On a golf trolley, the lower bag cradle stands above a cross tube of the chassis. This part holds it there.

- Cross tube: 30 mm outside, 2.5 mm wall, with a 19.25 mm hole in its top. Its centre line is the datum.
- Cradle: a 14 mm tube with 1.5 mm wall. Its centre line crosses 62 mm above the datum, parallel to the cross tube.
- Both neighbours are aluminium 6061. The whole frame is heat-treated and powder coated after joining.
- Load: the bag presses on the cradle with 80 N, of which 57 N acts square to this part.
- Outdoor use in rain and mud.
- 3,000 a year.

The load is small: 57 N over the 47 mm from cradle to cross tube is 2.7 N m, or about 7 MPa in a 19 × 2 mm tube. The joints decide the piece. It is welded at both ends, so I use 6061 like its neighbours, and a 2 mm wall lies between their 1.5 and 2.5 mm, which keeps the heat balanced.

The 19 mm tube slips into the 19.25 mm hole and ends 4 mm above the cross tube's centre line. The hole centres its foot before welding, but has no stop, so the welding jig must set the post's height, hold it upright and keep the cope parallel to the cross tube. Its top is coped to a radius of 7.05 mm. Because the post is wider than the cradle tube, the cope leaves an ear on each side that reaches to within 1 mm of the cradle's centre line. The weld then runs along both flanks of the cradle and not just beneath it. Sawing and one cope are all the work there is.

The model, in build123d:

```python
"""Cradle post. The origin is on the cradle's centre line, 62 mm above the cross tube's; x runs down the post, z along the cradle."""

from build123d import *

POST_D, POST_WALL, POST_H, POST_FOOT = 19, 2, 62, 4
CRADLE_D = 14
CRADLE_COPE = CRADLE_D / 2 + 0.05


def ring_section(outer, wall, plane=Plane.XY):
    with BuildSketch(plane) as section:
        Circle(outer / 2)
        Circle(outer / 2 - wall, mode=Mode.SUBTRACT)
    return section.sketch


with BuildPart() as post:
    extrude(ring_section(POST_D, POST_WALL, Plane.YZ.offset(1)), POST_H - POST_FOOT - 1)
    Cylinder(CRADLE_COPE, 2 * POST_D, mode=Mode.SUBTRACT)

result = post.part
```
